Fitters change motor brushes from outside, through a threaded hole in a resin holder. Close that hole. The thread is 1/2-28 UNEF. Measured from the holder's outer face, the brush's contact plate lies 5.1 mm down; your part must press it home against a brass tube and hold back a 1.6 N spring. The plate is live at 180 V, so no metal may be reachable from outside. A guard round the holder stands only about 0.5 mm higher than its face, and knocks are common, so stay below the guard. An ordinary flat screwdriver has to work it, many times over the motor's life, at about 85 °C and in dust. We use two per motor, 20,000 a year.

The cap touches a live plate and faces the fitter's hand, so it must be an insulator all through. Bakelite keeps its shape at 85 °C, so the thread does not creep under the cap's pressure. It is moulded with its thread.

The body is a plain plug, 12.7 mm in diameter and 5 mm long. With its inner end on the plate, 5.1 mm down, the outer end sits 0.1 mm below the holder's face, where a knock cannot reach it. That length gives about five turns of thread, ample for a 1.6 N spring.

The screwdriver slot is 7 mm long, 1.2 mm wide and 1.5 mm deep. It is closed at both ends, so the blade cannot slip out sideways and damage the thread. Below it 3.5 mm of resin remain over the live plate. The slot has 3° of draft to release from the mould, and the outer rim is chamfered by 0.8 mm.

The part in build123d (millimetres):

```python
"""Brush cap. z = 0 is the inner end, on the contact plate; the slotted outer end lies at z = -5."""

import math
from build123d import *

CUT = Mode.SUBTRACT
CORE_DRAFT = 3
CAP_D = 12.7
CAP_H = 5
CAP_SLOT = (7, 1.2, 1.5)
CAP_CHAMFER = 0.8


def tan(degrees):
    return math.tan(math.radians(degrees))


def rod(d, z0, z1, draft=0, mode=Mode.ADD):
    """A round from z0 to z1 at the current locations; with draft it narrows from d at z0."""
    length = abs(z1 - z0)
    with Locations(Location((0, 0, (z0 + z1) / 2), (0 if z1 > z0 else 180, 0, 0))):
        if draft:
            Cone(d / 2, d / 2 - length * tan(draft), length, mode=mode)
        else:
            Cylinder(d / 2, length, mode=mode)


def drafted(sketch, z0, z1, draft, mode=Mode.ADD):
    """The outline at z0, narrowing by the draft on its way to z1."""
    for face in (Plane.XY.offset(z0) * sketch).faces():
        prism = Solid.extrude(face, (0, 0, z1 - z0))
        sides = prism.faces().filter_by(lambda side: abs(side.normal_at().Z) < 0.5)
        add(prism.draft(sides, Plane((0, 0, z0), z_dir=(0, 0, z1 - z0)), draft), mode=mode)


def edges_at(part, z):
    return part.edges().filter_by(lambda e: all(abs((e @ t).Z - z) < 1e-4 for t in (0, 0.3, 0.6)))


length, width, depth = CAP_SLOT
with BuildPart() as part:
    rod(CAP_D, 0, -CAP_H)
    chamfer(edges_at(part, -CAP_H), CAP_CHAMFER)
    with BuildSketch(mode=Mode.PRIVATE) as slot:
        Rectangle(length, width)
    drafted(slot.sketch, -CAP_H, depth - CAP_H, CORE_DRAFT, CUT)

result = part.part
```
